On a microscope stage, a sprung finger pushes the glass slide into the corner of a flat holder. The finger swings in the same layer as the holder, so its pivot must be carried from above by a piece that reaches over from the holder. Measure from the pivot axis, with x toward the holder's screws. Two M2 screws go down into the holder at x 19, y -11 and x 19, y 3; the holder's edge is at x 24. The pivot is a 5 mm boss under a 17.5 mm cap that turns on top. The return spring's fixed leg bears on a 2 mm pin at x 5.4, y 2.8, with the middle of its wire 0.6 mm above the piece. Opening the finger takes 2.9 N at 24 mm, so the pin sees 70 / 2.8 = 25 N. Oil and 70% ethanol get on it. The yearly need is 20,000.

Everything here lies in one plane, so a flat stamping does the job. Stainless steel 304, 1.52 mm thick, stands oil and ethanol without plating.

The free end is 18 mm wide and almost half round about the pivot, so it follows the 17.5 mm cap to within 0.3 mm and no corner sticks out. Toward the screws the plate widens to 25 mm, to take in both of them.

The pivot hole is 5.15 mm, a free running fit on the boss. The screw holes are 2.4 mm and leave a little room to set the finger.

The pin's hole is reamed to 1.97 mm for a press fit. Its 25 N gives 25 / (2 x 1.52) = 8 MPa of bearing pressure. The leg bears 0.6 + 0.76 = 1.36 mm above the sheet's middle, and this tipping adds 6 x 25 x 1.36 / (2 x 1.52²) = 44 MPa at the hole's rims. The 52 MPa in all is a quarter of the sheet's yield strength of about 205 MPa, so the sheet needs no boss. All holes but the pin's are pierced in the blanking stroke, which keeps their spacing true.

The part in build123d (millimetres):

```python
"""Holder bridge. The pivot axis stands at FINGER_AT, not at the origin; z = 0 is the underside."""

from math import acos, radians, sin, tan
from build123d import *

ADD = Mode.ADD
CUT = Mode.SUBTRACT
SHEET = 1.52
BRIDGE_SCREWS = [(58, 56.5), (58, 70.5)]
FINGER_AT = (39, 67.5)
FINGER_PIN = 5
COIL_R = 4
COIL_WIRE = 0.8
BRIDGE = [(63, 51.5, 2), (63, 76.5, 2), (30, 76.5, 8.9), (30, 58.5, 8.9), (45, 58.5, 4), (51, 51.5, 2)]


def outline(corners):
    """A face from corners (x, y) or (x, y, radius)."""
    if sum(a[0] * b[1] - b[0] * a[1] for a, b in zip(corners, corners[1:] + corners[:1])) < 0:
        corners = corners[::-1]
    marks = []
    for before, here, after in zip(corners[-1:] + corners[:-1], corners, corners[1:] + corners[:1]):
        at = Vector(here[:2])
        a, b = (Vector(before[:2]) - at).normalized(), (Vector(after[:2]) - at).normalized()
        r, half = here[2] if len(here) > 2 else 0, acos(a.dot(b)) / 2
        marks.append((at + a * r / tan(half), at + (a + b).normalized() * (r / sin(half) - r), at + b * r / tan(half)) if r else (at, None, at))
    edges = []
    for (start, middle, end), following in zip(marks, marks[1:] + marks[:1]):
        edges += [Edge.make_three_point_arc(start, middle, end)] if middle is not None else []
        edges.append(Edge.make_line(end, following[0]))
    return Face(Wire(edges))


def pad(face, start, end, draft=0, on=Plane.XY, mode=ADD):
    """Extrudes a face from one height to another; with draft it narrows toward the end."""
    way = (0, 0, abs(end - start))
    solids = [Solid.extrude_taper(f, way, draft) if draft else Solid.extrude(f, way) for f in face.faces()]
    add([(s if end > start else s.mirror(Plane.XY)).moved(on.location * Pos(0, 0, start)) for s in solids], mode=mode)


def revolved(profile):
    """Corners (diameter, height) or (diameter, height, radius), turned about z."""
    return Solid.revolve(outline([(d / 2, *rest) for d, *rest in profile]).moved(Plane.XZ.location), 360, Axis.Z)


def spin(profile, at=Location(), mode=ADD):
    add(revolved(profile).moved(at), mode=mode)


def post(d, start, end, at=(0, 0), draft=0, on=Plane.XY, mode=ADD):
    """A round boss or core of diameter d at its start; with draft it widens toward the end."""
    spin([(0, start), (d, start), (d + 2 * abs(end - start) * tan(radians(draft)), end), (0, end)], on.location * Pos(*at), mode)


SPRING_PIN = (COIL_R + COIL_WIRE / 2 + 1, 2.8)
BRIDGE_HOLES = [(at, 2.4) for at in BRIDGE_SCREWS] + [(FINGER_AT, FINGER_PIN + 0.15), ((FINGER_AT[0] + SPRING_PIN[0], FINGER_AT[1] + SPRING_PIN[1]), 1.97)]
face = outline(BRIDGE)
thickness = SHEET
holes = BRIDGE_HOLES

with BuildPart() as plate:
    pad(face, 0, thickness)
    for at, d in holes:
        post(d, 0, thickness, at, mode=CUT)

result = plate.part
```
